This piece forms the back, both ends and front rims of a robot's electrical enclosure, 300 a year; a welded roof and floor, 196 x 560 mm, close it 276 mm apart. From the middle of the back's outer face, level with the floor's underside and so 2 mm below this piece's edge (Y along, Z up), beam bolts M6 lie at Y ±200, Z 222 and 260, M8 props at Y −230 and 115, Z 16, a board on nine posts about Y 125, Z 120 (105 x 85 mm pitch), a servo drive at Y −215, Z 40 and 210, rails at Y −167 and −33, Z 75 and 195, an M4 earth stud at Y −10, Z 137, and an M4 earth screw into the beam at Y −5, Z 240. By depth and height, the left end takes a fan (80, 110) and four M16 glands from 59.5 at 35 mm pitch, height 230; the right end a press socket (75, 215), stop button (160, 230), sockets (155, 170) and (155, 120), main switch (150, 55), mains gland (80, 38) and filter (80, 110); the sealed lid takes M4 at Y ±266, Z 30, 140 and 250.

Back, ends and rims are one blank of 2 mm DC01 with four bends. All openings are lasered in the flat, so within one face their places relative to each other come from the machine, and nothing is drilled later. From face to face the bends add their scatter, which the lid's 5.2 mm holes for M4 take up.

The front rims are 22 mm wide. They stiffen the open side, give the lid's seal a flat land and hold its six nuts.

Drive, rails, press socket and lid screw into clinch nuts in 5.4 mm holes, because 2 mm of sheet holds no useful thread. The board's posts are pressed in as well, so drive, rails and board come out through the front with one 2.5 mm hex key.

Behind fan and filter, each end has six slots of 38 x 4 mm. They pass air but keep fingers out better than one round hole would.

Roof and floor are welded on before the box is powder-coated.

The part in CadQuery (millimetres):

```python
"""Control box."""

import cadquery as cq


def grid(us, vs):
    return [(u, v) for u in us for v in vs]


def pair(apart, middle=0):
    return (middle - apart / 2, middle + apart / 2)


def row(count, pitch, middle=0):
    return [middle + (k - (count - 1) / 2) * pitch for k in range(count)]


def around(centres, pattern):
    return [(a + u, b + v) for a, b in centres for u, v in pattern]


CLEAR = {3: 3.4, 4: 4.5, 5: 5.5, 6: 6.6, 8: 9, 10: 11}
GLAND_THREAD = (16, 1.5)
SOCKET_THREAD = (22, 1.5)
SHEET = 2
CLINCH_HOLE = 5.4
COVER_HOLE = 5.2
FOOT_T = 19.5
COLUMN_H = 261
FLANGE_AT = cq.Vector(0, 0, FOOT_T + COLUMN_H)
FLANGE_T = 14.5
BEAM_AT = FLANGE_AT + cq.Vector(0, 0, FLANGE_T)
BEAM_SLOTS = (47, 85)
POST_HOLE = 4.2
CABINET_AT, CABINET_D, CABINET_L, CABINET_H = cq.Vector(108, 25, 120), 196, 560, 280
CABINET_BOLTS = grid(pair(400), [BEAM_AT.z + z - CABINET_AT.z for z in BEAM_SLOTS])
SIDE_RIM = 22
LID_SCREWS = grid(pair(CABINET_L - 28), (30, 140, 250))
SERVO_DRIVE, SERVO_DRIVE_SCREWS = (-215, 125), grid([0], pair(170))
DIN_RAILS = grid([-100], (195, 75))
DIN_RAIL_SCREWS = grid(pair(134), [0])
BOX_EARTH, BEAM_EARTH, PROPS = (-10, 137), (-5, 240), grid((-230, 115), [16])
MAIN_BOARD = (125, 120)
MAIN_POSTS = grid(row(3, 105), row(3, 85))
GLANDS, MAINS_GLAND = grid(row(4, 35, 112), [230]), (80, 38)
STOP_BUTTON, SOCKETS = (160, 230), {"pendant": (155, 170), "fence": (155, 120)}
MAIN_SWITCH, MAIN_SWITCH_HOLE, MAIN_SWITCH_SCREWS = (150, 55), 10.5, grid(pair(36), pair(36))
PRESS_SOCKET, PRESS_WINDOW, PRESS_SCREWS = (75, 215), (76, 46), grid(pair(92), pair(42))  # housing size A32, for EUROMAP 67
FAN, FAN_SCREWS = (80, 110), grid(pair(50), pair(50))

PANEL_SCREWS = around([SERVO_DRIVE], SERVO_DRIVE_SCREWS) + around(DIN_RAILS, DIN_RAIL_SCREWS)
END_SCREWS = around([PRESS_SOCKET], PRESS_SCREWS) + around([FAN], FAN_SCREWS)

end = CABINET_L / 2

# one workplane per wall, each with the sheet on its positive side
panel = cq.Workplane("YZ")
rim = cq.Workplane("YZ", origin=(CABINET_D - SHEET, 0, 0))
front = cq.Workplane("XZ", origin=(0, -end + SHEET, 0))
back = cq.Workplane("XZ", origin=(0, end, 0))


def drilled(box, wall, d, points):
    return box.cut(wall.pushPoints(points).circle(d / 2).extrude(SHEET, combine=False))


# bent sheet with an inside radius of one thickness, open at the top, the bottom and between the rims
box = (
    cq.Workplane("XY", origin=(CABINET_D / 2, 0, SHEET))
    .rect(CABINET_D, CABINET_L)
    .extrude(CABINET_H - 2 * SHEET)
    .edges("|Z")
    .fillet(2 * SHEET)
    .faces("|Z")
    .shell(-SHEET)
)
box = box.cut(rim.center(0, CABINET_H / 2).rect(CABINET_L - 2 * SIDE_RIM, CABINET_H).extrude(SHEET))

box = drilled(box, panel, CLEAR[6], CABINET_BOLTS)
box = drilled(box, panel, CLEAR[8], PROPS)
box = drilled(box, panel, CLINCH_HOLE, PANEL_SCREWS)
box = drilled(box, rim, CLINCH_HOLE, LID_SCREWS)
box = drilled(box, back, CLINCH_HOLE, END_SCREWS)
box = drilled(box, panel, 4, [BOX_EARTH])  # for a clinch stud
box = drilled(box, panel, COVER_HOLE, [BEAM_EARTH])
box = drilled(box, panel, POST_HOLE, around([MAIN_BOARD], MAIN_POSTS))
box = drilled(box, front, GLAND_THREAD[0] + 0.2, GLANDS)
box = drilled(box, back, GLAND_THREAD[0] + 0.2, [MAINS_GLAND])
box = drilled(box, back, SOCKET_THREAD[0] + 0.5, [STOP_BUTTON, *SOCKETS.values()])
box = drilled(box, back, MAIN_SWITCH_HOLE, [MAIN_SWITCH])
box = drilled(box, front, CLEAR[4], around([FAN], FAN_SCREWS))
box = drilled(box, back, CLEAR[4], around([MAIN_SWITCH], MAIN_SWITCH_SCREWS))

window = (
    cq.Workplane("XZ", origin=(0, end, 0))
    .center(*PRESS_SOCKET)
    .rect(*PRESS_WINDOW)
    .extrude(SHEET)
    .edges("|Y")
    .fillet(2)
)
box = box.cut(window)

# air slots in both ends
slots = (
    cq.Workplane("XZ")
    .pushPoints(grid([FAN[0]], row(6, 8, FAN[1])))
    .slot2D(38, 4)
    .extrude(end, both=True)
)
result = box.cut(slots)
```
